- Divides a coater's chemical bay from its electrics; carries air units and passes all cables.
- Positions are (y, z) from the cabinet's front and the floor.
- Opening: y 38 to 562, z 133 to 747. M4 corner tabs: y 48 and 552, z 143 and 737, 1.9 behind the bay face.
- Glands M25: (308, 166), (346, 166), (355, 544.5); M12: (370, 215), (122, 400), (375, 512).
- Sockets M16: y 270, z 345, 375, 405, 467, 497, 527; M12: y 355, z 370, 400, 430, 485. The M16 sockets carry 220 V, and their earthed shells earth the sheet.
- M4 screws, driven from the bay. Air units, 0.8 kg: (94, 520), (206, 520), (122, 300), (178, 300), (415, 530), (485, 530). Cable mounts: (183, 690), (370, 660), (205, 595), (500, 625); y 323, z 260, 440, 570, 700; y 247, z 260, 430, 560.
- 40 yearly.

Everything that crosses this wall does so in a gland or a socket, so the sheet has a fitted hole for each and no open slots. The sixteen holes are 0.4 mm larger than their threads.

The air units and cable mounts are screwed on from the bay, where nobody can hold a nut on the far side. Seventeen 5.4 mm holes therefore take self-clinching M4 nuts, pressed in from the tower side. Their shanks are 1.4 mm long, which rules out 1.2 mm sheet. I chose 1.9 mm DC01, which also carries the units more stiffly.

The outline is 521 x 611 mm, with a 1.5 mm gap to the frame. On its own that gap leaves over 30 cm2 open between the bay's vapours and the electrics, so once the panel is screwed on, a bead of silicone sealant fills it from the bay side, bend reliefs included. I chose a neutral-curing silicone, as the acetic kind corrodes steel and copper. Whoever takes the panel out has to cut the bead and lay a new one afterwards. The edges are folded 14 mm toward the tower, so the bay side stays flat for the units and looms. Flat 20 mm corners rest on the tabs, with 4.5 mm screw holes. The blank is laser cut and folded, as 40 a year justify no tooling, then powder coated. On the tower side a ring 22 mm across stays masked round each M16 hole, so that the socket's nut bears on bare steel; coated all over, the sheet would have no earth. The model doesn't mark these masked rings yet.

The part in CadQuery (millimetres):

```python
"""Partition.

The origin is the middle of its bay face: x toward the cabinet's front, y up, z into the bay.
"""

import cadquery as cq

SIDES = (-1, 1)
CLEAR = {3: 3.4, 4: 4.5, 5: 5.5, 6: 6.6}
CLINCH = {3: 4.2, 4: 5.4}
DEPTH = 600
BAY_TOP, FRAME_Z = 785, 95
TUBE = 38
FLOOR_T = 1.9
DECK_T = 12.7
SILL_Z, LINTEL_Z, DECK_Z = FRAME_Z + TUBE, BAY_TOP - TUBE, BAY_TOP + DECK_T
SIDE_OPEN = DEPTH - 2 * TUBE
MID_Y = DEPTH / 2
GAP = 1.5  # filled with silicone sealant from the bay side, once the panel is screwed on
PANEL_FOLD = 14
TAB = 20
INSULATOR_T = 3
INSULATOR_SEAT = 2.5
EXTRACT_Z = 640
REACTOR_Z = DECK_Z + INSULATOR_T - INSULATOR_SEAT
FOOT_H = 1.5
SOCKET = 3
GASKET_T = 0.7
GLAND_L = 43
HEADER_SEAT = 4
VALVE = 28
LINE_VALVE_L = 57
BOTTLE_CAP = 8
PILOT_SCREWS = 112
PILOT_AT = (150, 520)  # y, z
REGULATOR_AT = (150, 300)
REGULATOR_SCREWS = 56
PILOT_SOCKET = (28, -54, 36)
PLATE_Z = 454.5
DUCT_ROWS = (280, 90, -60, -180)
TIE_EYE = 15
HEATER_SOCKET, SENSOR_SOCKET = 16, 12  # thread
DRAUGHT_AT = (450, 530)
DRAUGHT_SCREWS = 70


def seen_from_panel(y, z):
    """A point of the machine in the coordinates of the panel."""
    return MID_Y - y, z - (SILL_Z + LINTEL_Z) / 2


def corners(w, h):
    return [(i * w / 2, j * h / 2) for j in SIDES for i in SIDES]


def folded(out, t, fold, wide):
    """Sheet bent down at y = out, to an inside radius of one thickness."""
    root = 2.5 * t
    return (
        cq.Workplane("YZ")
        .moveTo(out - root, 0)
        .lineTo(out - 2 * t, 0)
        .tangentArcPoint((2 * t, -2 * t))
        .lineTo(out, -fold)
        .lineTo(out - t, -fold)
        .lineTo(out - t, -2 * t)
        .tangentArcPoint((-t, t))
        .lineTo(out - root, -t)
        .close()
        .extrude(wide / 2, both=True)
    )


def tray(w, h, t, fold, ear):
    """A panel with its face on z = 0 and its edges folded back; ears are flat corners that take the screws."""
    root = 2.5 * t
    panel = cq.Workplane("XY").rect(w, h).extrude(-t).edges("|Z").fillet(1)
    for turn in (0, 90, 180, 270):
        along, out = (w, h / 2) if turn % 180 == 0 else (h, w / 2)
        length = along - 2 * ear
        relief = cq.Workplane("XY").box(length + 2 * t, 2 * root, 4 * t).translate((0, out, 0))  # bend reliefs
        panel = panel.cut(relief.rotate((0, 0, 0), (0, 0, 1), turn))
        panel = panel.union(folded(out, t, fold, length).rotate((0, 0, 0), (0, 0, 1), turn))
    return panel


WELD_END = GLAND_L - SOCKET  # from a body's face to the bead of its welded end
BRANCH = HEADER_SEAT + GLAND_L + GASKET_T  # from a header's axis to the bead that it meets
INLET_TIP_Z = REACTOR_Z + FOOT_H - WELD_END
OUTLET_HEADER_Z = INLET_TIP_Z - BRANCH
VALVE_Z = OUTLET_HEADER_Z - BRANCH - WELD_END - VALVE / 2
HAND_VALVE_Z = VALVE_Z - (VALVE / 2 + WELD_END + GASKET_T + LINE_VALVE_L / 2)
BOTTLE_Z = HAND_VALVE_Z - (LINE_VALVE_L / 2 + GASKET_T + WELD_END + BOTTLE_CAP)
AIR_UNIT_SCREWS = [
    (y + side * span / 2, z)
    for (y, z), span in ((PILOT_AT, PILOT_SCREWS), (REGULATOR_AT, REGULATOR_SCREWS), (DRAUGHT_AT, DRAUGHT_SCREWS))
    for side in SIDES
]

AIR_LANE, SOCKET_LANE, HEATER_LANE, CONDUIT_LANE, SIGNAL_LANE, FLOW_LANE, LID_LANE = 232, 270, 308, 346, 355, 370, 375  # y at the partition
VALVE_LANE = 168  # y
LOW_Z, FLOW_Z, PILOT_Z, LID_GLAND_Z, FRONT_SIGNAL_Z, SIGNAL_Z = 166, 215, 400, 512, 580, PLATE_Z + DUCT_ROWS[1]  # the signals enter in line with the second duct
PILOT_Y = PILOT_AT[0] - PILOT_SOCKET[0]
JACKET_CORD_Z = BOTTLE_Z - 45
SOURCE_CORD_Z = HAND_VALVE_Z
CYLINDER_SENSORS = [JACKET_CORD_Z + 25] * 3 + [SOURCE_CORD_Z + 18]
SOCKET_DROPS = (60, 30, 0)  # each socket under its lead's root, so that the three lines' leads pass one another
HEATER_SOCKETS = [(SOCKET_LANE, round(z) - drop) for z in (JACKET_CORD_Z, SOURCE_CORD_Z) for drop in SOCKET_DROPS]
SENSOR_SOCKETS = [(SIGNAL_LANE, round(z) - drop) for z, drop in zip(CYLINDER_SENSORS, 2 * SOCKET_DROPS)]
GLANDS = {  # y, z, thread
    "Heater gland": (HEATER_LANE, LOW_Z, 25),
    "Conduit gland": (CONDUIT_LANE, LOW_Z, 25),
    "Signal gland": (SIGNAL_LANE, SIGNAL_Z, 25),
    "Flow cable gland": (FLOW_LANE, FLOW_Z, 12),
    "Pilot cable gland": (PILOT_Y, PILOT_Z, 12),
    "Lid cable gland": (LID_LANE, LID_GLAND_Z, 12),
}
TIES = [  # the screws of the tie mounts, each beside its bundle
    (VALVE_LANE + TIE_EYE, 690),
    *[(HEATER_LANE + TIE_EYE, z) for z in (700, 570, 440, 260)],
    (SIGNAL_LANE + TIE_EYE, 660),
    (205, FRONT_SIGNAL_Z + TIE_EYE),
    (500, EXTRACT_Z - TIE_EYE),
    *[(AIR_LANE + TIE_EYE, z) for z in (260, 430, 560)],
]
CLINCHED = TIES + AIR_UNIT_SCREWS  # the M4 self-clinching nuts behind the sheet


w, h = SIDE_OPEN, LINTEL_Z - SILL_Z
panel = tray(w - 2 * GAP, h - 2 * GAP, FLOOR_T, PANEL_FOLD, ear=TAB)
panel = panel.pushPoints(corners(w - TAB, h - TAB)).hole(CLEAR[4])
for y, z, thread in GLANDS.values():
    panel = panel.pushPoints([seen_from_panel(y, z)]).hole(thread + 0.4)
for thread, sockets in ((HEATER_SOCKET, HEATER_SOCKETS), (SENSOR_SOCKET, SENSOR_SOCKETS)):
    panel = panel.pushPoints([seen_from_panel(*socket) for socket in sockets]).hole(thread + 0.4)
panel = panel.pushPoints([seen_from_panel(*nut) for nut in CLINCHED]).hole(CLINCH[4])

result = panel
```
